In a drone's camera gimbal this part hangs from the pan motor and holds the roll motor behind the camera. From the camera's centre, the pan motor's lower face is 76 mm up, 46 mm across, with four M2.5 threads on a 26 mm circle; the roll motor's rear face is 62 mm back, 35 mm across, with four on a 22 mm circle, and the motor is 16 mm long. About 0.3 kg hangs on it, at up to 35 m/s². Three 1.6 mm leads with plugs already fitted come down the pan axis; one ends at the roll motor, and two go on through its 8 mm hollow shaft; pan must end against a fixed tab 25 to 29 mm from its axis and 21 to 26 mm above the pan face, and roll at 48° against a bar 22 mm high that turns just ahead of the roll motor. 50 a year.

The two motor faces stand at right angles, so the arm is an L that runs back over the roll motor and down behind it. It is printed in ASA, lying on its side: the layers then follow the L, and bending does not pull them apart.

The load is 0.3 kg x 35 m/s² x 67 mm = 0.70 N m at the upright limb. A section 12 x 10 mm, less the lead channel, carries that at under 4 MPa. Discs 5 mm thick spread it over the motors' faces.

The plugs are on, so the leads cannot be threaded through a closed bore. They are pressed through a 1.4 mm slit into a 5 mm channel, where three lie side by side. An 8.5 mm hole passes the plugs at the roll motor.

Two lugs, each 4 mm thick, end the travel. One rises 24 mm beside the pan motor and overlaps the fixed tab by 3 mm. The other reaches forward over the roll motor, at the height where the bar's top meets its edge at 48°.

The part in build123d (millimetres):

```python
"""Pan arm."""

import math
from build123d import *

CLEAR = {2.2: 2.6, 2.5: 2.9, 3: 3.4, 4: 4.5}  # clearance holes
ROLL_STOP = 48
LUG_T = 4
LUG_LAP = 3
HEAD_D = 48
HEAD_H = 15
PAN_Z = 76
ROLL_Y = 46
PAN_MOTOR = (46, 21, 26)
ROLL_MOTOR = (35, 16, 22)
ARM_T, ARM_W = 9, 12
ARM_WAY_D = 5
LAY_W = 1.4
PLUG_HOLE = 8.5
DOWN = (Align.CENTER, Align.CENTER, Align.MAX)


def polar(r, angle):
    return (r * math.cos(math.radians(angle)), r * math.sin(math.radians(angle)))


def ring(d, count=4, start=45):
    return [polar(d / 2, start + 360 / count * k) for k in range(count)]


def rounded(before, corner, after, radius):
    """Start, middle and end of the arc that rounds a corner."""
    back, ahead = (before - corner).normalized(), (after - corner).normalized()
    half = math.radians(back.get_angle(ahead)) / 2
    return corner + back * (radius / math.tan(half)), corner + (back + ahead).normalized() * (radius / math.sin(half) - radius), corner + ahead * (radius / math.tan(half))


def outline(points, plane=Plane.XY, radius=0):
    """A polygon; a third number rounds that corner."""
    spots = [Vector(p[:2]) for p in points]
    radii = [p[2] if len(p) > 2 else radius for p in points]
    corners = [rounded(a, b, c, r) if r else (b, b, b) for a, b, c, r in zip(spots[-1:] + spots, spots, spots[1:] + spots[:1], radii)]
    edges = []
    for here, following, r in zip(corners, corners[1:] + corners[:1], radii):
        if r:
            edges.append(Edge.make_three_point_arc(*here))
        edges.append(Edge.make_line(here[2], following[0]))
    face = Face(Wire(edges))
    return plane * (face if face.normal_at().Z > 0 else -face)


def bent_way(points, radius):
    with BuildLine() as way:
        FilletPolyline(*points, radius=radius)
    return way.wire()


def tunnel(points, d):
    way = bent_way(points, WAY_BEND)
    return Solid.sweep(Face(Wire.make_circle(d / 2, Plane(way @ 0, z_dir=way % 0))), way)


ROLL_BACK = ROLL_Y + ROLL_MOTOR[1]
ARM_WAY = [(0, 0, PAN_Z + 8), (0, 0, PAN_Z - ARM_T / 2 - 0.5), (0, 30, PAN_Z - ARM_T / 2 - 0.5), (0, ROLL_BACK + ARM_T / 2 + 0.5, 24), (0, ROLL_BACK + ARM_T / 2 + 0.5, 0), (0, ROLL_BACK - 8, 0)]
WAY_BEND = 5
HEAD_Z, PAN_LUG = PAN_Z + PAN_MOTOR[1], HEAD_D / 2 + 1
BRIDGE_HALF = 11
ROLL_LUG = (BRIDGE_HALF + ARM_W / 2 * math.sin(math.radians(ROLL_STOP))) / math.cos(math.radians(ROLL_STOP))  # the bridge's top meets the lug's edge

back = ROLL_BACK + ARM_T + 1
with BuildPart() as arm:
    with Locations((0, 0, PAN_Z)):
        Cylinder(PAN_MOTOR[0] / 2, 5, align=DOWN)
    with Locations(Plane.XZ.offset(-ROLL_BACK)):
        Cylinder(ROLL_MOTOR[0] / 2, 5, align=DOWN)
    extrude(outline([(-7, PAN_Z), (33, PAN_Z, 14), (back, 26, 14), (back, -8, 2), (ROLL_BACK, -8), (ROLL_BACK, 22, 6), (27, PAN_Z - ARM_T - 1, 6), (-7, PAN_Z - ARM_T - 1, 4)], Plane.YZ), ARM_W / 2, both=True)
    with Locations((0, PAN_LUG, PAN_Z - 2)):
        Box(ARM_W, LUG_T, PAN_MOTOR[1] + LUG_LAP + 2, align=(Align.CENTER, Align.MIN, Align.MIN))
    with Locations((0, ROLL_BACK, ROLL_LUG)):
        Box(ARM_W, ROLL_MOTOR[1] + 5, LUG_T, align=(Align.CENTER, Align.MAX, Align.MIN))
    add(tunnel(ARM_WAY, ARM_WAY_D), mode=Mode.SUBTRACT)
    extrude(outline([*[p[1:] for p in ARM_WAY[1:-1]], (back + 1, 0), (back + 1, HEAD_Z + HEAD_H), (0, HEAD_Z + HEAD_H)], Plane.YZ), LAY_W / 2, both=True, mode=Mode.SUBTRACT)
    with Locations(Plane.XZ.offset(-ROLL_BACK)):
        Hole(PLUG_HOLE / 2, ARM_T + 1)
    with Locations(*[(x, y, PAN_Z) for x, y in ring(PAN_MOTOR[2])]):
        Hole(CLEAR[2.5] / 2, 5)
    with Locations(*[Pos(x, back, z) * Rot(-90, 0, 0) for x, z in ring(ROLL_MOTOR[2])]):
        CounterBoreHole(CLEAR[2.5] / 2, 5.2 / 2, back - ROLL_BACK - 5, back - ROLL_BACK)

result = arm.part
```
